An infrared thermometer looks at children's foreheads out of a sloping plastic surface. This part frames it and aims it.

- Surface: a flat ring, 44 mm across, with a 25 mm hole through a 2.5 mm wall. Its outward normal points 47.3° above the line of sight.
- The line of sight passes through the centre of the hole, in the plane of the surface.
- Sensor: a round can, 9.2 mm across, which stands 7 mm out of an 11 mm collar. The collar needs a seat square to the line of sight.
- The sensor sees a cone of 33°. Nothing may enter it, and no window may cover it.
- The sensor drifts if its can is warmed unevenly.
- Touched and wiped by hand; no sharp edges.
- It should look like a dark eye.
- 3,000 a year.

Aluminium spreads heat evenly round the can, and a round part with one slanting hole suits a lathe. I turn it from 6061-T6 bar in one set-up, drill the slanting bore and face its rear end in a jig, and anodise it black.

A 32 mm flange, 1.5 mm thick, covers the hole's edge, and a 24.9 mm shank centres it. The flange's rim is chamfered.

A 9.3 mm bore at 47.3° to the axis takes the can. Behind the shank the part narrows in a cone whose side lies 42.7° from the axis. On the upper side one line of the cone is exactly square to the bore, but that is no flat seat. On the bare cone the collar would touch only just above and below the bore, stand up to 1.3 mm off at its sides, and swing sideways by about 1°, as far as the can's 0.1 mm of play over 6 mm of bore lets it. So a 16 mm cutter faces the back flat from behind, in the bore's jig, 1.2 mm deep from that line. That leaves a flat right round the bore, 0.7 mm wide at its narrowest. The shank is 4.8 mm long to make up for this depth, and the can's upper edge lies 1 mm under the flange's face. With a 3 mm shank it would lie only 0.1 mm under, in the way of a wiping hand.

With a flat face the bore's lower edge would stand 22° below the line of sight, close to the sensor's view. A dish 24 mm across, with the 118° shape of a drill's point, cuts it back. The dish's lower lip lies 7 mm under the line of sight and 14 mm before the can, or 27° down, well outside the 16.5° half-field.

The model, in FreeCAD:

```python
"""Sensor bezel."""

import math
import FreeCAD as App
import Part
from FreeCAD import Vector

LEAD_IN = 0.5  # chamfer on the flange's rim
CREST_L = 86
CREST_H = 47
CREST_PEAK = -8
EYE_D, EYE_T, EYE_DISH, EYE_POINT = 32, 1.5, 24, 118  # the thermometer's black bezel, dished by a drill's point
EYE_SHANK = 24.9
EYE_L = 4.8
EYE_TAIL = 11
SIGHT_HOLE = 9.3
SIGHT_SEAT = (16, 11.2)  # flat for the sensor's collar: cutter's diameter, and distance behind the middle of the flange's underside


def tan(degrees):
    return math.tan(math.radians(degrees))


AHEAD = Vector(0, CREST_PEAK - CREST_L / 2, CREST_H).normalize()  # the line of sight, in the bezel's frame
DISH_DEPTH = EYE_DISH / 2 / tan(EYE_POINT / 2)
EYE_END = EYE_L + (EYE_SHANK - EYE_TAIL) / 2 * (CREST_L / 2 - CREST_PEAK) / CREST_H

section = [(0, -EYE_END), (EYE_TAIL / 2, -EYE_END), (EYE_SHANK / 2, -EYE_L), (EYE_SHANK / 2, 0), (EYE_D / 2, 0), (EYE_D / 2, EYE_T - LEAD_IN),
           (EYE_D / 2 - LEAD_IN, EYE_T), (EYE_DISH / 2, EYE_T), (0, EYE_T - DISH_DEPTH)]
profile = Part.makePolygon([Vector(x, 0, z) for x, z in section + section[:1]])
bezel = Part.Face(profile).revolve(Vector(0, 0, 0), Vector(0, 0, 1), 360)

bore = Part.makeCylinder(SIGHT_HOLE / 2, EYE_DISH + 1, AHEAD * 0.5, AHEAD * -1)  # a mandrel holds this level while the bezel's glue sets
bezel = bezel.cut(bore)
seat = Part.makeCylinder(SIGHT_SEAT[0] / 2, EYE_DISH, AHEAD * -SIGHT_SEAT[1], AHEAD * -1)  # faced from behind, square to the bore
bezel = bezel.cut(seat)

result = bezel
Part.show(result)
```
